- A spacer on the 12 mm journal of a ball screw. It passes clamping force to the bearings' inner rings.
- One sits between the screw's 16 mm shoulder and the first inner ring, a gap of 4.7 mm. The other sits between the last inner ring and a lock nut. One part must serve both places.
- Inner ring: 12 mm bore, 17 mm outside. The collar must not touch anything beyond it.
- Around the first place is a fixed plate with a 19 mm bore; around the second, a fixed wall with a 22 mm bore.
- Axial thrust: 1.2 kN besides the clamping force. It turns at 3,000 rpm.
- 3,000 a year.

Square, parallel ends matter most, because a tilted collar would tilt the bearing ring. It is turned and bored from C45 bar, parted off, faced to 4.7 mm and blackened.

The outside is 16 mm. That keeps it 0.5 mm inside the edge of the inner ring, and leaves 1.5 mm to the fixed plate's bore. The bore is 12.05 mm, so it slides on the journal by hand but stays nearly central.

All edges have 0.3 mm chamfers. The face left on the bearing ring is about 60 mm², so 1.2 kN of thrust presses on it with only 20 MPa. Both ends are alike, and it cannot be fitted the wrong way round.

The model, in build123d:

```python
"""Collar."""

from build123d import *

collar_od, collar_len, collar_bore, collar_chamfer = 16, 4.7, 12.05, 0.3
LOW = (Align.CENTER, Align.CENTER, Align.MIN)

with BuildPart() as collar:
    Cylinder(collar_od / 2, collar_len, align=LOW)
    Hole(collar_bore / 2)
    chamfer(collar.edges().filter_by(GeomType.CIRCLE), collar_chamfer)

result = collar.part
```
